- Joins two tubes of a round dry housing and takes every lead through its wall. Datum: axis and mid-length, plus is aft; angles run from starboard over the top.
- Tubes: end faces at ±82; bore Ø109.9 for 7.5 mm, then a seal bore of Ø108.5 to 25 deep. M3 lock screws 5 mm in, at 90°, 210° and 330°.
- Sockets at ±68: M14 × 1 at ±13° (flat seat Ø22), M10 × 1 at 34° (Ø19); repeated half a turn round.
- Fittings: M14 at +20/157° and −3/34°; M10 at −8/142°, −8/167°, +17/180° and −6/193°.
- Tray guides, both ends: pilot Ø95.9 × 5; Ø2.5 peg, 2 mm proud, at radius 51, top.
- Fairing: inner radius 62 beyond ±44.
- 2 MPa of fresh or sea water outside; carries electronics' heat away.
- 40 a year.

Pressure, heat and eighteen threaded ports all point to one metal piece. Aluminium 6061-T6 conducts well and is light; it is turned from thick tube, half from each end, then milled for the ports and anodised.

Each end is a spigot of Ø108.4 with two grooves for 3 mm O-rings. The gap of 2.4 mm squeezes them by 20%. Its bore is Ø96, to centre the tray guides.

The body is Ø122, which clears the fairing by 1 mm. Every port gets a flat 1.2 mm deep, enough to clean up the whole seat on the curve. Under the sockets the wall is 5 mm, so 3.8 mm of thread remains. Between the two rows it drops to 3 mm to save weight; hoop stress there is 2 × 61 / 3 = 41 MPa. That recess stops short of the socket flats, where it would leave only 1.8 mm.

The six fittings sit on a raised band of Ø138, within the fairing's opening, with 4.3 mm of thread under their flats.

The model, in build123d:

```python
"""Hub. x points to starboard, y up and z aft along the axis; the brief's mid-length is at z = 24."""

import math
from build123d import *

MID_X = 24  # the hub's mid-length
SPIGOT_R, SPIGOT, SPIGOT_BORE = 54.2, 24, 48
PILOT_R, PILOT = 54.85, 7.5  # a tube's mouth is this much wider, so that the O-rings pass its screw holes untouched
GROOVE_R = 51.85
GROOVE = 4
GROOVES_AT = (9.5, 15.5)
LOCK_AT, LOCK_ANGLES, LOCK_DEPTH = 5, (90, 210, 330), 5.2
HUB_X, HUB_R, HUB_BORE, HUB_END = (MID_X - 82, MID_X + 82), 61, 56, 4
RELIEF_X, RELIEF_BORE = (MID_X - 54, MID_X + 54), 58  # between the rows of sockets
BAND_X, BAND_R, BAND_BORE, BAND_END = (3, 67), 69, 63.5, 5
HUB_TIPS = (HUB_X[0] - SPIGOT, HUB_X[1] + SPIGOT)
SOCKET_X, SOCKET_ANGLES, SOCKET_THREADS = (MID_X - 68, MID_X + 68), (-13, 13, 34), (14, 14, 10)
FITTINGS = {"Vent plug": (16, 142, 10), "Main switch": (44, 157, 14), "Charge socket": (16, 167, 10), "Depth sensor": (41, 180, 10),
            "Payload socket": (18, 193, 10), "Service socket": (21, 34, 14)}
SPOT_FACE = {10: 19, 14: 22, 16: 25}
SPOT_DEPTH = 1.2
PEG_CIRCLE = 51
PEG_HOLE = (2.8, 2.5)
UP = Vector(0, 0, 1)
ON_BASE, UNDER_BASE = (Align.CENTER, Align.CENTER, Align.MIN), (Align.CENTER, Align.CENTER, Align.MAX)


def polar(radius, angle):
    return radius * math.cos(math.radians(angle)), radius * math.sin(math.radians(angle))


def facing(point, direction):
    """A place whose z points that way."""
    return Plane(point, z_dir=direction).location


def radial(station, angle, radius):
    """A place on a round piece of the housing, facing outward, with x along the housing."""
    return Plane((*polar(radius, angle), station), x_dir=(0, 0, 1), z_dir=(*polar(1, angle), 0)).location


SOCKETS = [(x, side + angle, thread) for side in (0, 180) for x in SOCKET_X for angle, thread in zip(SOCKET_ANGLES, SOCKET_THREADS)]
HUB_PORTS = [(*s, HUB_R) for s in SOCKETS] + [(*f, BAND_R) for f in FITTINGS.values()]


def spigot_outline(shoulder, way):
    """From the shoulder to the tip, over the pilot, the two O-ring grooves and the lead-in: (radius, z)."""
    steps = [(PILOT_R, 0), (PILOT_R, PILOT), (SPIGOT_R, PILOT + 1.5)]
    for at in GROOVES_AT:
        steps += [(SPIGOT_R, at), (GROOVE_R, at), (GROOVE_R, at + GROOVE), (SPIGOT_R, at + GROOVE)]
    steps += [(SPIGOT_R, SPIGOT - 2), (SPIGOT_R - 0.7, SPIGOT)]
    return [(r, shoulder + way * z) for r, z in steps]


def lock_places(shoulder, way, radius=PILOT_R):
    return [radial(shoulder + way * LOCK_AT, angle, radius) for angle in LOCK_ANGLES]


def port_seat(station, angle, thread, radius):
    return radial(station, angle, radius - SPOT_DEPTH)


def port_cutters(ports):
    """A tapped hole in a flat sealing face for each port."""
    return [port_seat(*port) * cutter for port in ports for cutter in
            (Solid.make_cylinder(SPOT_FACE[port[2]] / 2, 5), Solid.make_cylinder(port[2] / 2, 10, Plane.XY.offset(-10)))]


def hub_outside():
    (front, rear), (start, end) = HUB_X, BAND_X
    return [*spigot_outline(front, -1)[::-1], (HUB_R - 0.5, front), (HUB_R, front + 0.5), (HUB_R, start), (BAND_R - 1, start), (BAND_R, start + 1),
            (BAND_R, end - 1), (BAND_R - 1, end), (HUB_R, end), (HUB_R, rear - 0.5), (HUB_R - 0.5, rear), *spigot_outline(rear, 1)]


HUB_RECESSES = [(HUB_BORE, HUB_X[0] + HUB_END, HUB_X[1] - HUB_END), (RELIEF_BORE, *RELIEF_X), (BAND_BORE, BAND_X[0] + BAND_END, BAND_X[1] - BAND_END)]
PEG_PLACES = [facing((0, PEG_CIRCLE, tip), UP * way) for tip, way in zip(HUB_TIPS, (-1, 1))]

with BuildPart() as hub:
    with BuildSketch(Plane.XZ):
        front, rear = HUB_TIPS
        Polygon(*hub_outside(), (SPIGOT_BORE + 1, rear), (SPIGOT_BORE, rear - 1), (SPIGOT_BORE, front + 1), (SPIGOT_BORE + 1, front), align=None)
    revolve(axis=Axis.Z)
    for radius, start, end in HUB_RECESSES:
        with Locations((0, 0, start)):
            Cylinder(radius, end - start, align=ON_BASE, mode=Mode.SUBTRACT)
    add(port_cutters(HUB_PORTS), mode=Mode.SUBTRACT)
    with Locations(*lock_places(HUB_X[0], -1), *lock_places(HUB_X[1], 1)):
        Cylinder(1.5, LOCK_DEPTH, align=UNDER_BASE, mode=Mode.SUBTRACT)
    with Locations(*PEG_PLACES):
        Cylinder(PEG_HOLE[0] / 2, PEG_HOLE[1], align=UNDER_BASE, mode=Mode.SUBTRACT)

result = hub.part
```
